- The right arm of a tumbling toy robot. It swings round and levers the fallen robot off the floor.
- Datum: the shoulder axis and the arm's inner face, x outward. Angles run from the rear, upward positive; the hand hangs at about -90°.
- The hand's tip should reach about 90 mm from the shoulder.
- It turns freely on a journal 4.2 mm thick at its root, slightly tapered, which starts from a 5.4 mm shoulder at x = 0.4 and ends at x = 10.1. Two split barbs behind it reach x = 13.
- A hook turns with the journal, at 4.6 to 8 mm radius and up to x = 4. It must push the arm at a stop at -135°, and otherwise leave it free for about 328°.
- Feet pass 3.5 mm inside the inner face. Outward there is room to x = 21.
- Load: 140 mN m from the hook; constant falls on hard floors.
- 100,000 a year.

The arm has to be light enough to fall over by its own weight, yet survive being landed on. A hollow ABS shell with 1.6 mm walls does that. It is open on the inner side, so it moulds on a plain parting without slides. Round cups form the shoulder, elbow and hand, and the hand's rim reaches about 91 mm. The arm is 13 mm thick, and its flat inner face keeps clear of the feet.

A 7 mm hub from x = 0.5 to 10 runs on the journal with 0.15 mm of play and the same taper. The barbs snap out behind it, in a 14 mm opening in the cup's end.

Three spokes brace the hub. Two start at x = 4.5, so the hook passes over them. The third, at -135°, rises to x = 0.5 and is the stop. The hook pushes it with 140/6.3 = 22 N. Over an 8 mm span, counting only 3.5 mm of its depth, the spoke, drafted to 1.4 mm there, sees about 19 MPa.

CAD program (build123d, mm):

```python
"""Right arm. It is drawn as a left one and mirrored at the end, so in the result outward is -X."""

import math
from functools import cache
from build123d import *

LIMB_WALL = 1.6
DRAFT = 0.8
LEAD_IN = 0.3


def polar(radius, degrees, about=(0, 0)):
    return about[0] + radius * math.cos(math.radians(degrees)), about[1] + radius * math.sin(math.radians(degrees))


def bearing(a, b):
    return math.degrees(math.atan2(b[1] - a[1], b[0] - a[0]))


SHOULDER_CUP, ELBOW_CUP, HAND_CUP = (13.4, 13, 8.6), (11, 12, 7), (12, 11.5, 2.5)  # radius, height, edge radius; for the shoulder the third is the radius of its flat end
ELBOW_AT, HAND_AT, HAND_SLOT, HAND_SLOT_ANGLE = (19, -41), (1, -79.5), 2, -120
UPPER_ARM, UPPER_ARM_HEIGHT = [(-5.5, -4, 4), (7, 1, 4), (25, -18, 20), (25, -42, 4), (14.5, -46, 4), (-0.5, -26, 20)], 12.5
FOREARM, FOREARM_HEIGHT = [(13.5, -38, 4), (24.5, -43, 4), (22, -64, 20), (5, -80.5, 4), (-4, -75.5, 4), (2, -54.5, 20)], 11
SHOULDER_HOLE, ARM_HUB_X, ARM_HUB, JOURNAL, JOURNAL_PLAY, JOURNAL_DRAFT = 14, (0.5, 10), 7, 4.2, 0.15, 0.55
SPOKE, SPOKE_X = 1.7, 4.5
ARM_RIB_ANGLE = -135


def spot(axis, level, u, v):
    return Vector(*{"X": (level, u, v), "Y": (u, level, v), "Z": (u, v, level)}[axis])


def bar(a, b, width, radius=0):
    """The outline of a straight bar from a to b."""
    way = bearing(a, b)
    return [(*polar(width / 2, way + side, end), radius) for end, side in ((a, 90), (a, -90), (b, -90), (b, 90))]


def contour(corners, axis, level, inset=0.0):
    """A closed wire through the corners, with their radii, moved inward by inset."""
    points = [Vector(c[0], c[1]) for c in corners]
    sense = math.copysign(1, sum(a.cross(b).Z for a, b in zip(points, points[1:] + points[:1])))
    bends = []
    for k, point in enumerate(points):
        before, after = (point - points[k - 1]).normalized(), (points[(k + 1) % len(points)] - point).normalized()
        turn = math.atan2(before.cross(after).Z, before.dot(after))
        point += Vector(0, 0, sense).cross(before + after) * (inset / (1 + before.dot(after)))
        radius = max(corners[k][2] - inset * math.copysign(1, turn * sense), 0.2) if corners[k][2:] and corners[k][2] else 0
        reach, bulge = radius * math.tan(abs(turn) / 2), radius / math.cos(turn / 2) - radius
        bend = (point - before * reach, point + (after - before).normalized() * bulge, point + after * reach) if radius else (point,)
        bends.append([spot(axis, level, p.X, p.Y) for p in bend])
    edges = []
    for bend, following in zip(bends, bends[1:] + bends[:1]):
        if len(bend) == 3:
            edges.append(Edge.make_three_point_arc(*bend))
        if (following[0] - bend[-1]).length > 1e-6:
            edges.append(Edge.make_line(bend[-1], following[0]))
    return Wire(edges)


def prism(corners, axis, start, end, draft=0.0, widest=None):
    """An outline extruded along an axis. With draft it narrows from start, or both ways from widest."""
    if not draft:
        return Solid.extrude(Face(contour(corners, axis, start)), spot(axis, end - start, 0, 0))
    levels = (start, end) if widest is None else (start, widest, end)
    slope = math.tan(math.radians(draft))
    return Solid.make_loft([contour(corners, axis, level, abs(level - levels[-2]) * slope) for level in levels], ruled=True)


def round_bar(diameter, axis, start, end, at=(0, 0), draft=0.0):
    """A cylinder along an axis; with draft it narrows toward its end."""
    plane, length = Plane(spot(axis, start, *at), z_dir=spot(axis, end - start, 0, 0)), abs(end - start)
    if not draft:
        return Solid.make_cylinder(diameter / 2, length, plane)
    return Solid.make_cone(diameter / 2, diameter / 2 - length * math.tan(math.radians(draft)), length, plane)


def turned(corners, axis, at=(0, 0)):
    """A half section (radius, level) revolved about an axis."""
    line = Axis(spot(axis, 0, *at), spot(axis, 1, 0, 0))
    plane = Plane(line.position, x_dir=spot(axis, 0, 1, 0), z_dir=spot(axis, 0, 1, 0).cross(line.direction))
    return Solid.revolve(Face(plane * contour(corners, "Z", 0)), 360, line)


def lead_in(diameter, axis, mouth, toward, at=(0, 0)):
    """The chamfer at the mouth of a hole."""
    return round_bar(diameter + 2 * LEAD_IN, axis, mouth, mouth + math.copysign(LEAD_IN, toward - mouth), at, 45)


def height_at(heights, v):
    """One number, or the parabola through three (v, height)."""
    if not isinstance(heights, list):
        return heights
    return sum(h * math.prod((v - other) / (own - other) for other, _ in heights if other != own) for own, h in heights)


def mound(corners, axis, base, heights, full=2.6, wall=0.0, way=1, count=36):
    """A sculpted swelling on an outline, lofted through shrinking rings. heights: one number, or three (v, height).
    full: 2 is an egg, 5 nearly a box. With wall it gives the room inside."""
    rim = contour(corners, "Z", 0, wall)
    middle, points = Face(contour(corners, "Z", 0)).center(), [rim.position_at(k / count) for k in range(count)]

    def height(v):
        return height_at(heights, v) - wall

    rings = []
    for k in range(10):
        angle = math.pi / 2 * k / 10
        size = (math.cos(angle) ** full + math.sin(angle) ** full) ** (-1 / full)
        across, rise = size * math.cos(angle), size * math.sin(angle)
        ring = [middle + (p - middle) * (across * (1 - 0.04 * rise * height(p.Y) / (p - middle).length)) for p in points]
        ring = [spot(axis, base + way * rise * height(p.Y), p.X, p.Y) for p in ring]
        rings.append(Wire([Edge.make_spline(ring, periodic=True, parameters=list(range(count + 1)))]))
    return Solid.make_loft([*rings, Vertex(spot(axis, base + way * height(middle.Y), middle.X, middle.Y))])


def cut(*solids):
    add(list(solids), mode=Mode.SUBTRACT)


def common(a, b):
    return a.intersect(b).solids()[0]


def cup(size, at, wall=0.0):
    radius, height, edge = (s - wall for s in size)
    return turned([(0, 0), (radius, 0), (radius - height * math.tan(math.radians(1.5)), height, edge), (0, height)], "X", at)


def shoulder_cup(wall=0.0):
    radius, height, flat = SHOULDER_CUP
    return turned([(0, 0), (radius - wall, 0), (radius - 0.3 - wall, 8.5 - wall / 2, 8), (flat - wall / 2, height - wall, 1), (0, height - wall)], "X")


def cup_web(radius, at):
    """A cup's wall where it crosses the hollow of the limb."""
    return turned([(radius - LIMB_WALL - 0.2, -1), (radius - 0.15, -1), (radius + 0.02, 14), (radius - LIMB_WALL - 0.6, 14)], "X", at)


@cache
def arm_forms(wall=0.0):
    """The shoulder, elbow and hand cups, and the upper arm and forearm between them."""
    cups = [shoulder_cup(wall), cup(ELBOW_CUP, ELBOW_AT, wall), cup(HAND_CUP, HAND_AT, wall)]
    return cups, [mound(UPPER_ARM, "X", 0, UPPER_ARM_HEIGHT, 2.6, wall), mound(FOREARM, "X", 0, FOREARM_HEIGHT, 2.6, wall)]


def hand_slot(width):
    return bar(polar(-width / 2, HAND_SLOT_ANGLE, HAND_AT), polar(HAND_CUP[0] + 4, HAND_SLOT_ANGLE, HAND_AT), width, 0.45 * width)


@cache
def make_left_arm():
    (cups, limbs), (cup_rooms, limb_rooms) = arm_forms(), arm_forms(LIMB_WALL)
    webs = [cup_web(size[0], at) for size, at in ((SHOULDER_CUP, (0, 0)), (ELBOW_CUP, ELBOW_AT), (HAND_CUP, HAND_AT))]
    with BuildPart() as arm:
        add(limbs)
        add(cups)
        for room in limb_rooms:
            cut(*room.cut(*webs).solids())
        cut(*cup_rooms)
        add(common(prism(hand_slot(HAND_SLOT + 2 * LIMB_WALL), "X", HAND_CUP[1], 0, DRAFT), cup(HAND_CUP, HAND_AT, LIMB_WALL / 2)))
        cut(prism(hand_slot(HAND_SLOT), "X", 0, HAND_CUP[1] + 1, -DRAFT))
        for k, edge in enumerate((ARM_HUB_X[0], SPOKE_X, SPOKE_X)):  # the hook passes over two spokes and drives the tall one
            spoke = bar(polar(2, ARM_RIB_ANGLE + 120 * k), polar(SHOULDER_CUP[0], ARM_RIB_ANGLE + 120 * k), SPOKE)
            add(common(prism(spoke, "X", SHOULDER_CUP[1], edge, DRAFT), shoulder_cup(LIMB_WALL / 2)))
        add(round_bar(ARM_HUB, "X", ARM_HUB_X[1], ARM_HUB_X[0], draft=DRAFT))
        cut(round_bar(SHOULDER_HOLE, "X", ARM_HUB_X[1], SHOULDER_CUP[1] + 1), round_bar(JOURNAL + JOURNAL_PLAY, "X", 0, ARM_HUB_X[1], draft=JOURNAL_DRAFT))
        cut(lead_in(JOURNAL, "X", *ARM_HUB_X))
    return arm.part


piece = make_left_arm()

with BuildPart() as mirrored:
    add(piece)
    mirror(about=Plane.YZ, mode=Mode.REPLACE)

result = mirrored.part
```
